- Clamps a plastic panel connector to an enclosure wall from outside, tightened with an ordinary spanner to 4 N m (about 800 N).
- Datum: the wall's inner face, where the connector's flange sits; distances run outward in mm.
- The connector's thread is M25 × 1.5 from 1 to 13, with a plain neck 25 across from 0 to 1. A flat 10.9 off the axis runs along both.
- The wall is 1 to 4 thick, with a hole of 25.2 to 25.5.
- Parts of the connector up to 23.2 across lie ahead of the thread, and the nut must pass over them.
- Once tightened, it must stay within a circle of 45. On the thickest wall, 9 of thread is left for the nut.
- Outdoors, −40 to +60 °C, flame class V-0.
- Yearly need: 100,000.

Nothing here has to flex, so glass-filled polyamide of class V-0 suits: it is stiff and creeps little under a lasting clamp load.

The nut is 6.5 mm thick, which fits the 9 mm left on a 4 mm wall, and engages about 3.5 turns. The flat on the connector takes about 12% of that thread cylinder. If only half of the rest resists, the shear is 800 / 167 = 4.8 MPa.

It is 34 mm across flats and 38.4 mm across its trimmed corners, inside the 45 mm circle. The rear of the bore opens in a short cone, so that it doesn't bind on the plain neck if a 1 mm wall comes out thin.

A solid hexagon would be thick at the flats and corners, and would sink as it cooled. A pocket 2.2 mm deep in each flat and a blind hole behind each corner even out the walls.

Slides form the pockets and a threaded core unscrews from the bore. Pins in the corner holes keep the nut from turning with it.

The model, in build123d:

```python
"""Nut. Y runs inward from its outer face; the rear face, at Y = NUT_T, bears on the wall."""

from math import radians, tan
from build123d import *

DRAFT = 0.6
EDGE = 0.3
THREAD_D = 25
NECK_L = 1
NUT_T = 6.5
NUT_AF = 34
NUT_D = 38.4
NUT_FACE_D = 33
NUT_CONE = 1.4
POCKET_Y, POCKET_W, POCKET_L, POCKET_DEPTH, POCKET_SLOPE, POCKET_DRAFT = 3.8, 3.8, 16.6, 2.2, 35, 5
NUT_CORING_R, NUT_CORING_D, NUT_CORING_L = 15.7, 2.4, 4.5


def station(y):
    """The cross-section plane at y; it faces outward, away from the wall."""
    return Plane.XZ.offset(-y)


def nut_pocket():
    """The pocket in the nut's top flat."""
    with BuildPart() as pocket:
        for depth in (0, POCKET_DEPTH):
            with BuildSketch(Plane.XY.offset(NUT_AF / 2 - depth)):
                with Locations((0, POCKET_Y)):
                    Rectangle(POCKET_L - 2 * depth / tan(radians(POCKET_SLOPE)), POCKET_W - 2 * depth * tan(radians(POCKET_DRAFT)))
        loft()
    return pocket.part


with BuildPart() as nut:
    with BuildSketch(station(NUT_T)):
        RegularPolygon(NUT_AF / 2, 6, major_radius=False)
        Circle(NUT_D / 2, mode=Mode.INTERSECT)
    extrude(amount=NUT_T, taper=DRAFT)
    # Coned front, and the threaded bore with a lead-in at each end; the rear one clears the connector's neck
    r = THREAD_D / 2
    with BuildSketch():
        Polygon((r, EDGE), (r + EDGE, 0), (NUT_FACE_D / 2, 0), (NUT_D / 2, NUT_CONE), (NUT_D, NUT_T),
                (r + EDGE, NUT_T), (r, NUT_T - NECK_L), align=None)
    revolve(axis=Axis.Y, mode=Mode.INTERSECT)
    with Locations(*[Rot(Y=60 * k) for k in range(6)]):
        add(nut_pocket(), mode=Mode.SUBTRACT)
    # The corners are cored from behind
    with BuildSketch(station(NUT_T)):
        with PolarLocations(NUT_CORING_R, 6):
            Circle(NUT_CORING_D / 2)
    extrude(amount=NUT_CORING_L, taper=DRAFT, mode=Mode.SUBTRACT)

result = nut.part
```
